Filter panel for the dirt basket of a pool robot. The basket has three equal windows facing aft, each 50 mm wide and 95 mm high with corners of 4 mm, in a flat polypropylene wall 2 mm thick. One panel covers one window from inside. Water flows outward through it and must leave behind everything of 0.2 mm and coarser. When leaves block the basket, the pump can pull with up to 0.1 bar. Owners rinse it with a garden hose, and it dries in the sun. It has to stay on the wall for good, with no edge where hair can catch. 180,000 a year.

Dirt of 0.2 mm calls for a finer opening, so I take woven polyester mesh of 150 µm, 0.5 mm thick. It rinses clean, and its threads don't melt at the heat that softens polypropylene. The panel can therefore be welded on: only the wall melts, and it sets round the threads.

The panel is 58 × 103 mm, which laps the window by 4 mm all round. That strip is the weld.

At 0.1 bar a blocked window carries 0.01 × 50 × 95 = 48 N, or about 0.16 N for each millimetre of its edge. Since the panel lies inside, the suction presses it against the wall and doesn't peel it off.

Corners are rounded by 3 mm, so that no point lifts and catches hair. It is a flat outline without holes, cut from the roll with a steel-rule die.

The model, in build123d:

```python
"""Rear mesh."""

import math
from build123d import *

def spot(axis, u, v, level):
    """The point (u, v) of a sketch across that axis: (x, y) across z, (x, z) across y, (y, z) across x."""
    return Vector({"x": (level, u, v), "y": (u, level, v), "z": (u, v, level)}[axis])


def rect(u0, u1, v0, v1, r=0):
    return [(u0, v0, r), (u1, v0, r), (u1, v1, r), (u0, v1, r)]


def centred(u, v, length, width, r=0):
    return rect(u - length / 2, u + length / 2, v - width / 2, v + width / 2, r)


def sketch(corners, axis="z", level=0, grow=0):
    """A face through corners (u, v) or (u, v, radius), offset outward by grow."""
    points = [Vector(c[0], c[1]) for c in corners]
    hand = math.copysign(1, sum(a.cross(b).Z for a, b in zip(points, points[1:] + points[:1])))
    bends = []
    for k, corner in enumerate(corners):
        a, b = (points[k] - points[k - 1]).normalized(), (points[(k + 1) % len(points)] - points[k]).normalized()
        turn = math.atan2(a.cross(b).Z, a.dot(b)) * hand
        tip = points[k] + Vector(a.Y + b.Y, -a.X - b.X) * (hand * grow / (1 + a.dot(b)))
        r = max(corner[2] + grow * math.copysign(1, turn), 0.3) if corner[2:] and corner[2] else 0
        run = r * math.tan(abs(turn) / 2)
        bend = [tip - a * run, tip + (b - a).normalized() * (math.hypot(r, run) - r), tip + b * run] if r else [tip]
        bends.append([spot(axis, p.X, p.Y, level) for p in bend])
    edges = []
    for bend, following in zip(bends, bends[1:] + bends[:1]):
        edges += [Edge.make_three_point_arc(*bend)] if len(bend) == 3 else []
        edges += [Edge.make_line(bend[-1], following[0])] if (bend[-1] - following[0]).length > 1e-6 else []
    return Face(Wire(edges))


MESH, MESH_LAP = 0.5, 4
SIDE_PANE_Z = (133, 228)
REAR_PANE_WIDTH = 50


def mesh_outline(span, height):
    return centred(0, 0, span[1] - span[0] + 2 * MESH_LAP, height[1] - height[0] + 2 * MESH_LAP, 3)


REAR_MESH = mesh_outline((0, REAR_PANE_WIDTH), SIDE_PANE_Z)
outline = REAR_MESH

with BuildPart() as panel:
    extrude(sketch(outline), MESH, dir=(0, 0, 1))

result = panel.part
```
